To stop a hinged bellows board at 20 degrees of opening, a flexible tie links it to a fixed partition 143 mm from the hinge line, where the inner faces are 21 mm apart when shut and 71 mm when open. Two ties stand side by side, but a pull at one corner of the open board can put 80 N on one of them, and each must fold away toward the hinge without jamming as the board shuts. There is room for 50 mm of width and for a 20 mm attachment on each face, on the side away from the hinge; four per instrument, or 2,400 a year, work indoors through dry winters and damp summers.

Leather bends quietly in a closed space and needs no pivot. I cut a strap 44 mm wide from 0.5 mm skin and fold it over a form, so that it already knows which way to collapse.

The free part is about 73 mm long along its fold lines; the rounded folds use up about 3 mm of that, so the strap comes taut at 20 degrees. Shut, its middle fold lies some 33 mm toward the hinge.

Each end has a 15 mm lap for glue. Glue alone would peel, because the pull is square to the wood, so four tacks go through 1.6 mm holes only 4 mm behind the fold. Each tack carries about 20 N. Across the holes, 80 N acts on (44 - 4 x 1.6) x 0.5 = 18.8 mm², or 4.3 MPa.

The model, in CadQuery:

```python
"""Check strap."""

from math import radians, sin, sqrt, tan
import cadquery as cq

TACK_HOLE = 1.6
TILT = 2.5  # a shut board stands further out at its free edge
HINGE_GAP = 14.7
SWING = 20  # until the check straps are taut
SKIN_T = 0.5
FOLD_R = 0.6
STRAP_Y, STRAP_W, STRAP_LAP, STRAP_FOLD = -143, 44, 15, 3  # the last: length that the round fold cuts off
TACK_IN = 4  # the tacks stand close behind the fold, where glue alone would peel
STRAP_TACKS = [(x, STRAP_Y - TACK_IN) for x in (-15, -5, 5, 15)]


def gap(y):
    """The room between partition and shut board, at y from the hinge line."""
    return HINGE_GAP - 2 * y * tan(radians(TILT / 2))


def room(y):
    return gap(y) - SKIN_T


STRAP_L = room(STRAP_Y) - 2 * STRAP_Y * sin(radians(SWING / 2)) + STRAP_FOLD
STRAP_KNEE = STRAP_Y + sqrt(STRAP_L**2 - room(STRAP_Y) ** 2) / 2
STRAP_FOLDS = [(STRAP_Y - STRAP_LAP, -1), (STRAP_Y, -1), (STRAP_KNEE, 0), (STRAP_Y, 1), (STRAP_Y - STRAP_LAP, 1)]


def fold_line(lift):
    """The corners of the folded skin's middle line, moved out of the fold by lift."""
    points = [cq.Vector(0, y, level * room(y) / 2) for y, level in STRAP_FOLDS]
    normals = [(b - a).normalized().cross(cq.Vector(1, 0, 0)) for a, b in zip(points, points[1:])]
    sides = zip(normals[:1] + normals, normals + normals[-1:])
    return [p + (m + n) * (lift / (1 + m.dot(n))) for p, (m, n) in zip(points, sides)]


def fold_edges(line):
    """Selects the edges across the strap at the three folds of a line."""
    first, knee, last = [cq.selectors.NearestToPointSelector(p.toTuple()) for p in line[1:-1]]
    return first + knee + last


inner = fold_line(-SKIN_T / 2)
outer = fold_line(SKIN_T / 2)

loop = (
    cq.Workplane("YZ")
    .polyline([(p.y, p.z) for p in outer + inner[::-1]])
    .close()
    .extrude(STRAP_W / 2, both=True)
    .edges(fold_edges(inner))
    .fillet(FOLD_R)
    .edges(fold_edges(outer))
    .fillet(FOLD_R + SKIN_T)
)

tack_holes = (
    cq.Workplane("XY")
    .pushPoints(STRAP_TACKS)
    .circle(TACK_HOLE / 2)
    .extrude(HINGE_GAP, both=True)
)

result = loop.cut(tack_holes)
```
